Four 10 mm square tubes meet crosswise at the hub of a 2.5 kg survey drone, and this part closes the hub from above, against a plate below the tubes. Measured from the hub's centre, each tube has M3 bolts at 16 and 50 mm that fix its direction and an M3 bolt for the autopilot boards at 31.8 mm; four more M3 bolts, for a circuit board on spacers, stand at 29 mm on the diagonals between the tubes. Each tube brings 14.6 N of lift acting 347.5 mm out, where the rotors may shift only a few millimetres; the craft flies in dry weather, and we build 300 a year.

Lift levers each tube up against this plate: 14.6 × (347.5 − 16) / 34 = 142 N near the outer bolt. Routed phenolic laminate, 1.5 mm thick, is light and needs no tool for 300 pieces.

The outline follows the load. Four arms, 16 mm wide, cover the tubes with 3 mm to spare at each side and run 6 mm past the outer bolts. Between them the edge cuts back to 28 mm from the centre, and a small lug on each diagonal carries the circuit board's bolt at 29 mm.

The eight bolts that fix the tubes have 3.1 mm holes. Their 0.1 mm of play over 34 mm lets the rotors swing 0.1 / 34 × 314 = 0.9 mm at this plate; 3.2 mm holes would double that. The other eight holes locate nothing critical and are 3.2 mm. The centre has a 16 mm bore.

The model, in FreeCAD:

```python
"""Upper centre plate."""

import math
import FreeCAD as App
import Part
from FreeCAD import Vector

M3_CLEAR = 3.2
M3_FIT = 3.1  # holes whose bolts locate the tubes: with the play in the tubes' own holes and in the joints farther out, a rotor can move 6.5 mm, and the blade tips are 24 apart
FRAME_T = 1.5
STACK_PITCH = 45  # square of the autopilot boards' holes
STACK_BOLT_R, HUB_BOLT_R = STACK_PITCH / math.sqrt(2), (16, 50)
HUB_BORE = 16
HUB_CORE, HUB_ARM = 28, 8  # half sizes of the upper centre plate
BOARD_TURN = 45
POWER_BOLT_R = 29


def polar(r, degrees, about=(0, 0)):
    return about[0] + r * math.cos(math.radians(degrees)), about[1] + r * math.sin(math.radians(degrees))


def turned(point, degrees):
    return polar(point[1], degrees + 90, polar(point[0], degrees))


def outline(corners):
    """A face through corners (x, y, radius), each rounded by its own radius."""
    points, arcs, edges = [Vector(c[0], c[1], 0) for c in corners], [], []
    for k, (p, corner) in enumerate(zip(points, corners)):
        a, b = (points[k - 1] - p).normalize(), (points[(k + 1) % len(points)] - p).normalize()
        half, r = math.acos(a.dot(b)) / 2, corner[2]
        arcs.append((p + a * (r / math.tan(half)), p + (a + b).normalize() * (r / math.sin(half) - r), p + b * (r / math.tan(half))))
    for (start, middle, end), following in zip(arcs, arcs[1:] + arcs[:1]):
        edges.append(Part.Arc(start, middle, end).toShape())
        edges.append(Part.LineSegment(end, following[0]).toShape())
    return Part.Face(Part.Wire(edges))


def fourfold(quarter):
    return [(*turned(c, 90 * k), c[2]) for k in range(4) for c in quarter]


HUB_HOLES = [polar(r, 90 * k) for r in HUB_BOLT_R for k in range(4)]
STACK = [polar(STACK_BOLT_R, 90 * k) for k in range(4)]
POWER_HOLES = [polar(POWER_BOLT_R, BOARD_TURN + 90 * k) for k in range(4)]

tip, waist = HUB_BOLT_R[1] + 6, HUB_CORE * math.sqrt(2)
lug = [(*turned((u, v), 45), r) for u, v, r in ((HUB_CORE, -4.5, 2), (POWER_BOLT_R + 4, -3.5, 3), (POWER_BOLT_R + 4, 3.5, 3), (HUB_CORE, 4.5, 2))]
profile = outline(fourfold([(tip, -HUB_ARM, 5), (tip, HUB_ARM, 5), (waist - HUB_ARM, HUB_ARM, 6), *lug, (HUB_ARM, waist - HUB_ARM, 6)]))
plate = profile.extrude(Vector(0, 0, FRAME_T))

holes = [Part.makeCylinder(HUB_BORE / 2, FRAME_T + 2, Vector(0, 0, -1))]
holes += [Part.makeCylinder(M3_FIT / 2, FRAME_T + 2, Vector(x, y, -1)) for x, y in HUB_HOLES]
holes += [Part.makeCylinder(M3_CLEAR / 2, FRAME_T + 2, Vector(x, y, -1)) for x, y in STACK + POWER_HOLES]

result = plate.cut(holes)
Part.show(result)
```
